- Two flat cables, each 2 × 8 mm, cross a robot's wrist joint coiled like a clock spring. This is the fixed outer housing of the coil.
- Datum: the joint's axis and the cheek's face.
- A drum turns inside it through 260°. It is 38 mm across and ends 18.5 mm above the face; its 67 mm foot disc closes the coil from below. Inside the drum the cables are held by a tie, which turns within 12 mm of the axis and stands 19.7 mm above the face.
- The cables lie side by side along the axis, with 500 mm free length. Where they flex, they may not bend tighter than 20 mm.
- They leave on a tangent toward a plug and must be tied there with a 3.6 mm tie.
- Two M3 threads in the cheek lie on a 79 mm circle, on a line 15° off square to the outgoing cables.
- A lid over everything lies 22 mm above the face. Its side wall stands 44 mm from the axis, except toward the plug, where it is open; a screw boss in it comes to 36.5 mm.
- 300 a year.

The bore sets the travel. Each cable covers 500 × 2 = 1,000 mm² edge-on. Wound on the drum that makes 3.5 turns; pressed against a 68 mm bore it makes 2.5. The difference is one turn, 360° in theory and about 310° expected, against the 260° needed. The bore also clears the drum's foot by 0.5 mm all round.

It is a cup with 1.5 mm walls, open toward the cheek. Inside it is 19 mm high, 0.5 mm over the drum, and the roof ends at 20.5 mm, under the lid. The roof has a 33 mm opening in its middle, in which the drum's tie turns.

At the outlet the wall runs straight, so the cables leave without a kink. A tongue there, 2.5 mm thick and 16.5 mm wide, takes the tie. Two 3 mm ears hold the screws.

Cup, tangent outlet, tongue and ears have no undercut along the axis, so a plain two-part mould could make them in one piece. At 300 a year it would be slow to pay for itself, so the case is printed in PA12, which is tough and slides well against the cables.

The model, in build123d:

```python
"""Coil case. An open-bottomed cup on two ears. The cables leave on a tangent, and are tied to the tongue there.

The joint's axis is y, measured from the wrist's middle: the cheek's face lies at y = 55, and the lid beyond it.
"""

from build123d import *

CLEARANCE = {3: 3.4, 4: 4.5, 5: 5.5, 6: 6.6, 8: 9, 10: 11, 12: 13.5}
WAYS = {"+X": (1, 0, 0), "-X": (-1, 0, 0), "+Y": (0, 1, 0), "-Y": (0, -1, 0), "+Z": (0, 0, 1), "-Z": (0, 0, -1)}


def spot(way, level, u=0, v=0):
    """The point at (u, v) on a face square to an axis; u and v are the other two of x, y, z, in that order."""
    return Vector({"X": (level, u, v), "Y": (u, level, v), "Z": (u, v, level)}[way[1]])


def side_plane(y):
    """A sketch plane across the joint axes: its x and y are the piece's x and z."""
    return Plane.XZ.offset(-y)


def outline(points, radius=0):
    """A flat polygon; a third number at a corner is its own radius."""
    with BuildSketch(mode=Mode.PRIVATE) as sketch:
        with BuildLine():
            Polyline([p[:2] for p in points], close=True)
        make_face()
        for p in points:
            if r := p[2] if len(p) > 2 else radius:
                fillet(sketch.vertices().sort_by_distance((*p[:2], 0))[0], r)
    face = sketch.face()
    return face if face.normal_at().Z > 0 else -face


def oblong(u0, u1, v0, v1, radius=0):
    return outline([(u0, v0), (u1, v0), (u1, v1), (u0, v1)], radius)


def prism(face, axis, start, end, mode=Mode.ADD):
    """Extrudes a flat outline along an axis, from one level to another."""
    plane = {"X": Plane.YZ.offset(start), "Y": side_plane(start), "Z": Plane.XY.offset(start)}[axis]
    return extrude(plane * face, end - start, dir=WAYS["+" + axis], mode=mode)


def turned(profile, axis="Z", centre=(0, 0), mode=Mode.ADD):
    """Revolves a profile of (diameter, level) about a line along an axis."""
    origin = spot("+" + axis, 0, *centre)
    radial = Vector((0, 1, 0) if axis == "X" else (1, 0, 0))
    along = Vector(WAYS["+" + axis])
    section = Face(Wire.make_polygon([origin + radial * d / 2 + along * level for d, level in profile]))
    return revolve(section, Axis(origin, along), mode=mode)


def sleeve(outer, inner, start, end, axis="Z", centre=(0, 0), mode=Mode.ADD):
    return turned([(inner, start), (outer, start), (outer, end), (inner, end)], axis, centre, mode)


J5_BEARING, J5_BEARING_Y = (55, 72, 9), 45  # the joint's ball bearing 6811: bore, outside and width; and the y at which it begins
RING_END = J5_BEARING_Y + J5_BEARING[2]
FLAT_T, FLAT_WIDTH, FLAT_GAP = 2, 8, 0.5
COIL_DRUM = 38
COIL_ROOM = 68
COIL_WALL = 1.5
COIL_FIN = 2.5
COIL_FLOOR = RING_END + 2.5
COIL_LOW, COIL_TOP = COIL_FLOOR + FLAT_GAP, COIL_FLOOR + 2 * (FLAT_WIDTH + FLAT_GAP)
COIL_TURN = 15
COIL_TIE_X = -30
COIL_EAR_CIRCLE = 79
COIL_EAR = (7, 3)
FORE_HALF = 55
OUTLET_Z = FLAT_T - COIL_ROOM / 2

outer, lid, (ear_d, ear_t) = COIL_ROOM + 2 * COIL_WALL, COIL_TOP + FLAT_GAP, COIL_EAR
with BuildPart() as case:
    sleeve(outer, 0, FORE_HALF, lid + COIL_WALL, "Y")
    prism(oblong(-16, 0, -outer / 2, 0), "Y", FORE_HALF, lid + COIL_WALL)
    prism(oblong(COIL_TIE_X - 5, -15, OUTLET_Z, OUTLET_Z + COIL_FIN, 0.8), "Y", COIL_LOW, COIL_TOP)
    with BuildSketch(side_plane(FORE_HALF + ear_t)):
        with PolarLocations(COIL_EAR_CIRCLE / 2, 2, 90 + COIL_TURN):
            Circle(ear_d / 2)
            Rectangle(ear_d, ear_d, align=(Align.MAX, Align.CENTER))
            Circle(CLEARANCE[3] / 2, mode=Mode.SUBTRACT)
    extrude(amount=ear_t)
    sleeve(COIL_ROOM, 0, FORE_HALF, lid, "Y", mode=Mode.SUBTRACT)
    prism(oblong(-24, 0, -COIL_ROOM / 2, OUTLET_Z), "Y", FORE_HALF, lid, Mode.SUBTRACT)
    prism(oblong(-15, 0, OUTLET_Z, -20), "Y", FORE_HALF, lid, Mode.SUBTRACT)
    sleeve(COIL_DRUM - 2 * COIL_FIN, 0, lid, lid + COIL_WALL, "Y", mode=Mode.SUBTRACT)

result = case.part
```
